- The long part of a magnetic ring round a busbar, in a 1000/5 A measuring transformer that opens. A short U-shaped part meets it at two faces, pressed on with about 50 N.
- Origin midway between those faces, y along the legs.
- Each leg passes through a bobbin whose bore is 15.3 × 20.8 mm at its narrowest; bore centres are 112.5 apart, and the bobbins end at y = 112.8.
- The crossbar lies between a case wall at y = 117.4 and terminals at y = 137.8, with insulation in front of them.
- The 200-turn secondary needs 2 V at 50 Hz. The two joints together may take 5 ampere-turns.
- 20,000 a year, at low cost.

With 0.02 mm of gap at each face, 5 ampere-turns allow 5 × 1.257e-6 / 0.04e-3 = 0.16 T rms. A section of 14.5 × 20 mm, about 275 mm² of steel, runs at 0.16 T peak or 0.116 rms, which takes 3.7 ampere-turns. It also leaves 0.8 mm in the bore for the growth of a wound core.

I wind it from grain-oriented strip, so the flux follows the grain all the way round. The ring is annealed, impregnated and cut across both legs, and its faces are ground. The short part comes from the same ring and stays with it, so their builds match.

The legs stand 98 mm apart inside. The crossbar runs from y = 120 to 134.5, clear of the wall and 3.3 mm short of the terminals. Inner corners have a 3 mm radius for the strip to bend round, and the build makes the outer ones 17.5.

CAD program (build123d, mm):

```python
"""Large core."""

from build123d import *

BUILD, STRIP, CORE_R = 14.5, 20, 3
CORE_IN = 49
CORE_RECESS = 6
CORE_BACK = 140.5
back = CORE_BACK - CORE_RECESS

with BuildPart() as part:
    with BuildSketch():
        RectangleRounded(2 * (CORE_IN + BUILD), 2 * back, CORE_R + BUILD)
        RectangleRounded(2 * CORE_IN, 2 * (back - BUILD), CORE_R, mode=Mode.SUBTRACT)
    extrude(amount=STRIP / 2, both=True)
    split(bisect_by=Plane.XZ, keep=Keep.BOTTOM)

result = part.part
```
